Every parts trolley needs a place for a stick-on card that tells the picker which kit it carries.

The place is a round upright of 19 mm in stainless steel, at a corner of the trolley. The card is up to 65 x 120, stands upright, and is read from the side that faces the direction of travel, with its middle 550 above the floor. Nothing may stand out past the upright at the trolley's narrow end; toward the inside there is free room. Cards are peeled off and replaced often, people brush past, and damp cloths wipe it. The print is dark and must show up well from 2 m. It is fixed for good to the upright. 200 a year.

A stick-on card wants a flat, smooth face a little larger than itself, so this is a plain plate of 70 x 130. That leaves at least 2.5 mm round the largest card.

It is 304, so it welds straight to the stainless upright. At 2 mm it is stiff enough for cards to be pressed on and scraped off, and thick enough to weld to a tube without burning through.

The long side stands upright. One edge lies in line with the upright's outer side, and the rest reaches inward, so people passing don't catch on it. It is laser-cut and tumbled, which takes the sharpness off the edges. After welding it is painted white, so that dark print stands out. There are no holes or folds to trap dirt.

The part in FreeCAD (millimetres):

```python
"""Card plate."""

import FreeCAD as App
import Part
from FreeCAD import Vector

LID_T = 2
BAR = 3
CARD_SIZE = (70, 130)


def flat_shape(length, width, t=BAR):
    """Flat bar along x, centred, lying on z = 0."""
    return Part.makeBox(length, width, t, Vector(-length / 2, -width / 2, 0))


result = flat_shape(*CARD_SIZE, LID_T)
Part.show(result)
```
